This is the body of a three-jaw pneumatic gripper: cylinder below, jaw guides above. Heights count from the mounting face, and a 6 mm cover lies beneath the body. A 90 mm piston, shaped to suit the roof, rises 15 mm at up to 8 bar. Its 20 mm rod needs a seal and a 20 × 23 × 8 bush, and carries a three-armed wedge, 61 mm across and 10.1 mm high, whose underside is at 38.6 when down. Jaws at 90°, 210° and 330° slide 13 mm; each has a 20 mm core and three ribs a side at heights 45, 51.4 and 57.8, 28 mm over the ribs, with 15° flanks and up to 330 N m tipping it. Finger faces are at 67. Three M10 bolts from below, or M8 from above (30°, 150°, 270°), and two 6 mm dowels (120°, 300°) lie on a 112 mm circle. Air enters at two G1/8 side ports or, through the cover, at two M4 ports in the mounting face. The body stays within 190 mm across; 600 are needed a year.

Bore and guides share one block, so no joint lies between the cylinder and the jaw guides. I mill it from 7075-T6 bar, turn the bore, and hard-anodise it for the sliding ribs; the bore is then polished for the seal.

The M10 threads reach in to radius 51, leaving 6 mm round the 90 mm bore. The roof steps down from 35.5 at the bore to 31 under the wedge's pocket, so 7 mm stands below the pocket's floor at 38. A boss down to 26 holds the rod's seal and bush, and stops the piston.

The slideways are 20.3 mm wide and 28.6 mm over their grooves, so the ribs bear on their flanks only. The grooves open into the pocket, where the broach that sizes them runs out. The deck ends at 66, 1 mm below the fingers, and has a scallop over each bolt for its head and key.

The model, in CadQuery:

```python
"""Housing."""

import math
import cadquery as cq

M2, M2_5, M3, M4, M5, M6, M8, M10 = 2, 2.5, 3, 4, 5, 6, 8, 10
G18 = 9.728  # ISO 228 G1/8
PITCH = {M2: 0.4, M2_5: 0.45, M3: 0.5, M4: 0.7, M5: 0.8, M6: 1.0, M8: 1.25, M10: 1.5, G18: 0.907}
TAP_DRILL = {M2_5: 2.05, M3: 2.5, M4: 3.3, M5: 4.2, M6: 5.0, M8: 6.8, M10: 8.5, G18: 8.8}
DRILL_POINT = 140
REAM_STOCK = 0.2
REAM_RUN_OUT = 0.6
LEAD_IN = 0.3
JAW_ANGLES = (90, 210, 330)
SIDE_ANGLES = (270, 30, 150)
FRONT_ANGLE, PORT_ANGLE = SIDE_ANGLES[:2]
JOINT_Z = 6  # bottom cover to housing
FLANGE_Z = 27.5
LEDGE_Z = 44
DECK_Z = 66
JAW_TOP_Z = 67
BODY_D = 155
END_R = 74
FLANGE_R = 65
DECK_R = 56
BARREL_END_R = 65
BARREL_SIDE_R = 64
BARREL_CORNER = 15
SEAM_CHAMFER = 0.3
DECK_CHAMFER = 1  # on the deck's flats, and on the ledge
SCALLOP_D = 16
SCALLOP_BLEND = 2
END_HOLES = ((18, 54.6), (16, 36.5))  # M3 for the dust cover: from the slideway's middle, height
END_HOLE_DEPTH = 6
BOLT_CIRCLE_R = 56
MOUNT_THREAD_Z = 26
DOWEL_ANGLES = (PORT_ANGLE + 90, PORT_ANGLE + 270)
DOWEL_D = 6
DOWEL_Z = 16
BORE_D = 90
BORE_TOP_Z = 35.5
ROOF_D = 62  # the roof is thicker under the wedge pocket
ROOF_Z = 31
BOSS_D = 31  # holds the rod's seal and bush, and stops the piston
BOSS_Z = 26
BOSS_CHAMFER = 1.5
MOUTH_D = 91.5  # pilots the cover, and takes the lower air inlet clear of the piston seal as that goes in
MOUTH_Z = 10
MOUTH_TAPER_Z = 11.5
POCKET_Z = 38
POCKET_D = 36
POCKET_ARM_R = 31
POCKET_ARM_W = 17
POCKET_CORNER = 4.5
BUSH_D = 23
BUSH_L = 8
BUSH_Z = POCKET_Z - BUSH_L
ROD_HOLE_D = 20.3  # the rod never touches the housing
ROD_GROOVE_D = 23.1
ROD_GROOVE_W = 2.1
ROD_SEAL_Z = (BOSS_Z + BUSH_Z) / 2
PORT_Y = 15  # seen from outside, the left port (-1) closes and the right one (1) opens
PORT_Z = 19
PORT_THREAD = 8.5
PORT_DEPTH = 12
FEED_X = 53
FEED_ANGLE = math.degrees(math.atan2(PORT_Y, FEED_X))
FEED_TOP_Z = {-1: 42.5, 1: PORT_Z}  # upright passages
INLET_D = 3  # slanted drillings from the bore into those passages
INLET_RISE = 30
INLET_START = {-1: (43.5, BORE_TOP_Z), 1: (MOUTH_D / 2, 8.2)}  # radius and height, where the piston seal never bears
INLET_LENGTH = {-1: 12.5, 1: 11}
PURGE_Y = -22.5
PURGE_Z = 39.6
PURGE_THREAD = 6.5
PURGE_DEPTH = 45  # at its full diameter into the wedge pocket
SLOT_W = 20.3
SLOT_FLOOR_Z = 40
RELIEF_W = 12
RELIEF_Z = 39
RIB_PITCH = 6.4
RIB_Z = [45 + k * RIB_PITCH for k in range(3)]
FLANK_ANGLE = 15
GROOVE_SPAN = 28.6
GROOVE_TIP_W = 1.8
GROOVE_START_R = 8
TOOTH_CHAMFER = 0.3  # clears the grinding wheel's radius in the roots of the jaw's ribs
COVER_SCREW_ANGLES = [a + s for a in JAW_ANGLES for s in (-15, 15)]  # M5, on the bolt circle
COVER_SCREW_THREAD = 11.5
CAP_R = 25
CAP_CORNER = 8
CAP_T = 2
CAP_SCREW_R = 21.7
PLATE_R = 37
PLATE_L = 32
PLATE_W = 15
PLATE_T = 2
PLATE_CORNER = 4
PLATE_SCREW_Y = 12.5
TOP_SCREW_THREAD = 7
RECESS_GAP = 0.15
PUSHER_BORE_D = 12  # takes the rod and spring of the optional pusher
PUSHER_BORE_Z = 42
LABEL_L = 26
LABEL_H = 10.5
LABEL_T = 0.5
LABEL_CORNER = 2
LABEL_Z = 17
SWITCH_TOP_Z = 38.2  # its face, 1.05 under the cam
SWITCH_WINDOW = (12, 6.6)  # in the slideway's floor; the barrel's rim stops on a ledge at each side
SWITCH_WINDOW_Z = 38
SWITCH_HOLE_D = 8.1
SWITCH_HOLE_R = 62.5
BRACKET_Z = 21.5
BRACKET_SCREW_Y = 9
BRACKET_SCREW_THREAD = 8.5
REED_ANGLE = 168
NOTCH_W = 12.5
NOTCH_R = 55
NOTCH_CORNER = 3
C_SLOT_D = 4.2
C_SLOT_R = 52.2
C_SLOT_Y = 3.1
C_SLOT_Z = 37
C_NECK_W = 3
C_NECK_Z = 26.5
BOTH = (-1, 1)


def polar(r, angle, across=0):
    """The point r along a direction and across to the left of it."""
    c, s = math.cos(math.radians(angle)), math.sin(math.radians(angle))
    return r * c - across * s, r * s + across * c


def on_top(r, angle, z, across=0):
    return cq.Location(cq.Vector(*polar(r, angle, across), z), cq.Vector(0, 0, 1), angle)


def on_bottom(r, angle, z, across=0):
    return on_top(r, angle, z, across) * cq.Location(cq.Vector(0, 0, 0), cq.Vector(1, 0, 0), 180)


def on_side(r, angle, z, across=0):
    """Z points out of an upright face, X runs across it and Y upward."""
    return cq.Location(cq.Plane((*polar(r, angle, across), z), (*polar(1, angle + 90), 0), (*polar(1, angle), 0)))


def on_inlet(side):
    """At the mouth of a slanted air drilling, Z pointing back into the bore."""
    r, z = INLET_START[side]
    turn = cq.Location(cq.Vector(0, 0, 0), cq.Vector(0, 0, 1), PORT_ANGLE + side * FEED_ANGLE)
    return turn * cq.Location(cq.Vector(r, 0, z), cq.Vector(0, 1, 0), -90 - INLET_RISE)


def placed(tool, locations):
    """Copies of a tool, one at each location."""
    return cq.Workplane().newObject([tool.val().moved(loc) for loc in locations])


def point_length(d):
    return d / 2 / math.tan(math.radians(DRILL_POINT / 2))


def drill_depth(thread, depth):
    return depth + 3 * PITCH[thread]


def pilot_drill(d):
    return round(d - REAM_STOCK, 1)


def drilled(d, depth):
    """A blind hole down from the origin, with the drill's point."""
    return (
        cq.Workplane("XZ")
        .polyline([(0, 0), (0, -depth - point_length(d)), (d / 2, -depth), (d / 2, 0)])
        .close()
        .revolve(360, (0, 0, 0), (0, 1, 0))
    )


def tapped(thread, depth, deep=None):
    """A thread at its major diameter, over the hole of its tap drill."""
    hole = drilled(TAP_DRILL[thread], deep or drill_depth(thread, depth))
    return hole.union(cq.Workplane().circle(thread / 2).extrude(-depth))


def reamed(d, depth):
    """An H7 hole, over the hole of its drill."""
    hole = drilled(pilot_drill(d), depth + REAM_RUN_OUT)
    return hole.union(cq.Workplane().circle(d / 2).extrude(-depth))


def rounded_block(length, width, height, corner):
    return cq.Workplane().rect(length, width).extrude(height).edges("|Z").fillet(corner)


def six_flats(side_r, end_r):
    """Corners of three flats between the jaws and three at their ends."""
    half = (end_r - side_r / 2) / math.sin(math.radians(60))
    return [polar(side_r, a, s * half) for a in SIDE_ANGLES for s in BOTH]


def off_ends(edge):
    """True for an edge that is not on a flat at a jaw's end."""
    return abs(math.hypot(edge.Center().x, edge.Center().y) - END_R) > 1


def half_tooth(y, play=0):
    """Half the height of a groove at y from the slideway's middle; less the play, that of a rib."""
    return GROOVE_TIP_W / 2 + (GROOVE_SPAN / 2 - y) * math.tan(math.radians(FLANK_ANGLE)) - play


def toothed_section(width, span, bottom, top, play=0, edge=0):
    """Corners (across, height) of a core with three teeth on each side; edge chamfers the teeth's roots."""
    root, tip = width / 2, span / 2
    flank = [(root, half_tooth(root, play) + edge), (root + edge, half_tooth(root + edge, play))][:2 if edge else 1] + [(tip, half_tooth(tip, play))]
    right = [(root, bottom)]
    for z in RIB_Z:
        right += [(y, z - half) for y, half in flank] + [(y, z + half) for y, half in reversed(flank)]
    right.append((root, top))
    return right + [(-y, z) for y, z in reversed(right)]


# Cylinder section, flange and guide deck
barrel = (
    cq.Workplane("XY", origin=(0, 0, JOINT_Z))
    .polyline(six_flats(BARREL_SIDE_R, BARREL_END_R))
    .close()
    .extrude(FLANGE_Z - JOINT_Z)
    .edges("|Z")
    .fillet(BARREL_CORNER)
    .faces("<Z")
    .edges()
    .chamfer(SEAM_CHAMFER)
)
flange = (
    cq.Workplane("XY", origin=(0, 0, FLANGE_Z))
    .polyline(six_flats(FLANGE_R, END_R))
    .close()
    .extrude(LEDGE_Z - FLANGE_Z)
    .intersect(cq.Workplane("XY", origin=(0, 0, FLANGE_Z)).circle(BODY_D / 2).extrude(LEDGE_Z - FLANGE_Z))
    .faces(">Z")
    .edges()
    .filter(off_ends)
    .chamfer(DECK_CHAMFER)
)
# With a scallop over each mounting hole, for the bolt's head and its key
deck = (
    cq.Workplane("XY", origin=(0, 0, FLANGE_Z))
    .polyline(six_flats(DECK_R, END_R))
    .close()
    .extrude(DECK_Z - FLANGE_Z)
    .polarArray(BOLT_CIRCLE_R, FRONT_ANGLE, 360, 3)
    .circle(SCALLOP_D / 2)
    .cutBlind(DECK_Z - FLANGE_Z)
    .edges("|Z")
    .filter(lambda e: math.hypot(e.Center().x, e.Center().y) < FLANGE_R)
    .fillet(SCALLOP_BLEND)
    .faces(">Z")
    .edges()
    .filter(off_ends)
    .chamfer(DECK_CHAMFER)
)
housing = barrel.union(flange).union(deck)

# Bore with its mouth and stepped roof; in the boss the rod seal's groove and the bush's seat
rod, low, high = ROD_HOLE_D / 2, ROD_SEAL_Z - ROD_GROOVE_W / 2, ROD_SEAL_Z + ROD_GROOVE_W / 2
bore = (
    cq.Workplane("XZ")
    .polyline([
        (0, JOINT_Z), (MOUTH_D / 2 + LEAD_IN, JOINT_Z), (MOUTH_D / 2, JOINT_Z + LEAD_IN), (MOUTH_D / 2, MOUTH_Z),
        (BORE_D / 2, MOUTH_TAPER_Z), (BORE_D / 2, BORE_TOP_Z), (ROOF_D / 2, BORE_TOP_Z), (ROOF_D / 2, ROOF_Z), (BOSS_D / 2, ROOF_Z),
        (BOSS_D / 2, BOSS_Z + BOSS_CHAMFER), (BOSS_D / 2 - BOSS_CHAMFER, BOSS_Z), (rod + LEAD_IN, BOSS_Z), (rod, BOSS_Z + LEAD_IN),
        (rod, low), (ROD_GROOVE_D / 2, low), (ROD_GROOVE_D / 2, high), (rod, high), (rod, BUSH_Z), (BUSH_D / 2, BUSH_Z),
        (BUSH_D / 2, POCKET_Z - LEAD_IN), (BUSH_D / 2 + LEAD_IN, POCKET_Z), (0, POCKET_Z),
    ])
    .close()
    .revolve(360, (0, 0, 0), (0, 1, 0))
)
housing = housing.cut(bore)

# Wedge pocket
pocket = cq.Workplane("XY", origin=(0, 0, POCKET_Z)).circle(POCKET_D / 2).extrude(DECK_Z - POCKET_Z)
pocket_arm = rounded_block(POCKET_ARM_R, POCKET_ARM_W, DECK_Z - POCKET_Z, POCKET_CORNER)
for angle in JAW_ANGLES:
    pocket = pocket.union(placed(pocket_arm, [on_top(POCKET_ARM_R / 2, angle, POCKET_Z)]))
housing = housing.cut(pocket)

# Toothed slideways, each with a relief for the switch cam
slideway = (
    cq.Workplane()
    .polyline(toothed_section(SLOT_W, GROOVE_SPAN, SLOT_FLOOR_Z, JAW_TOP_Z, edge=TOOTH_CHAMFER))
    .close()
    .extrude(END_R)
    .union(cq.Workplane().center(0, SLOT_FLOOR_Z).rect(RELIEF_W, 2 * (SLOT_FLOOR_Z - RELIEF_Z)).extrude(END_R))
)
for angle in JAW_ANGLES:
    housing = housing.cut(placed(slideway, [on_side(GROOVE_START_R, angle, 0)]))

# Recesses for the centre cover and the pusher plates, with their holes
cap_recess = (
    cq.Workplane("XY", origin=(0, 0, DECK_Z))
    .polygon(6, 2 * (CAP_R + RECESS_GAP) / math.cos(math.radians(30)))
    .extrude(-CAP_T)
    .edges("|Z")
    .fillet(CAP_CORNER + RECESS_GAP)
)
plate_recess = rounded_block(PLATE_W + 2 * RECESS_GAP, PLATE_L + 2 * RECESS_GAP, -PLATE_T, PLATE_CORNER + RECESS_GAP)
top_screw = tapped(M3, TOP_SCREW_THREAD)
housing = (
    housing.cut(cap_recess)
    .cut(placed(plate_recess, [on_top(PLATE_R, a, DECK_Z) for a in SIDE_ANGLES]))
    .cut(placed(top_screw, [on_top(CAP_SCREW_R, a, DECK_Z - CAP_T) for a in SIDE_ANGLES]))
    .cut(placed(top_screw, [on_top(PLATE_R, a, DECK_Z - PLATE_T, s * PLATE_SCREW_Y) for a in SIDE_ANGLES for s in BOTH]))
    .cut(placed(drilled(PUSHER_BORE_D, DECK_Z - PUSHER_BORE_Z), [on_top(PLATE_R, a, DECK_Z) for a in SIDE_ANGLES]))
)

# From below: mounting holes, dowel holes, cover screws and the holes for the inductive switches
mount_hole = tapped(M10, MOUNT_THREAD_Z - JOINT_Z, LEDGE_Z - JOINT_Z)
switch_hole = cq.Workplane().circle(SWITCH_HOLE_D / 2).extrude(SWITCH_TOP_Z - JOINT_Z)
switch_window = cq.Workplane().slot2D(*SWITCH_WINDOW).extrude(SLOT_FLOOR_Z - SWITCH_WINDOW_Z)
housing = (
    housing.cut(placed(mount_hole, [on_bottom(BOLT_CIRCLE_R, a, JOINT_Z) for a in SIDE_ANGLES]))
    .cut(placed(reamed(DOWEL_D, DOWEL_Z - JOINT_Z), [on_bottom(BOLT_CIRCLE_R, a, JOINT_Z) for a in DOWEL_ANGLES]))
    .cut(placed(tapped(M5, COVER_SCREW_THREAD), [on_bottom(BOLT_CIRCLE_R, a, JOINT_Z) for a in COVER_SCREW_ANGLES]))
    .cut(placed(switch_hole, [on_top(SWITCH_HOLE_R, a, JOINT_Z) for a in JAW_ANGLES]))
    .cut(placed(switch_window, [on_top(SWITCH_HOLE_R, a, SWITCH_WINDOW_Z) for a in JAW_ANGLES]))
)

# Air: side port, upright passage and slanted inlet for each chamber; the purge port ends in the wedge pocket
for side in BOTH:
    port = tapped(G18, PORT_THREAD, PORT_DEPTH)
    feed = drilled(TAP_DRILL[M4], FEED_TOP_Z[side] - JOINT_Z)
    inlet = drilled(INLET_D, INLET_LENGTH[side] + INLET_D)
    housing = (
        housing.cut(placed(port, [on_side(BARREL_SIDE_R, PORT_ANGLE, PORT_Z, side * PORT_Y)]))
        .cut(placed(feed, [on_bottom(FEED_X, PORT_ANGLE, JOINT_Z, side * PORT_Y)]))
        .cut(placed(inlet, [on_inlet(side) * cq.Location(cq.Vector(0, 0, INLET_D))]))
    )
housing = housing.cut(placed(tapped(M5, PURGE_THREAD, PURGE_DEPTH), [on_side(FLANGE_R, FRONT_ANGLE, PURGE_Z, PURGE_Y)]))

# Jaw ends: holes for the dust cover and for a switch bracket
housing = housing.cut(
    placed(tapped(M3, END_HOLE_DEPTH), [on_side(END_R, a, z, s * y) for a in JAW_ANGLES for y, z in END_HOLES for s in BOTH])
).cut(
    placed(tapped(M4, BRACKET_SCREW_THREAD), [on_side(BARREL_END_R, a, BRACKET_Z, s * BRACKET_SCREW_Y) for a in JAW_ANGLES for s in BOTH])
)

# Notch and C-slots for the magnetic switches, and the name plate's recess
notch = rounded_block(NOTCH_W, 2 * FLANGE_Z, END_R - NOTCH_R, NOTCH_CORNER)
c_neck = cq.Workplane().slot2D(2 * C_NECK_Z, C_NECK_W, 90).extrude(NOTCH_R - C_SLOT_R)
label_recess = rounded_block(LABEL_L + 2 * RECESS_GAP, LABEL_H + 2 * RECESS_GAP, -LABEL_T, LABEL_CORNER + RECESS_GAP)
housing = (
    housing.cut(placed(notch, [on_side(NOTCH_R, REED_ANGLE, 0)]))
    .cut(placed(drilled(C_SLOT_D, C_SLOT_Z - JOINT_Z), [on_bottom(C_SLOT_R, REED_ANGLE, JOINT_Z, s * C_SLOT_Y) for s in BOTH]))
    .cut(placed(c_neck, [on_side(C_SLOT_R, REED_ANGLE, 0, s * C_SLOT_Y) for s in BOTH]))
    .cut(placed(label_recess, [on_side(BARREL_SIDE_R, FRONT_ANGLE, LABEL_Z)]))
)

result = housing
```
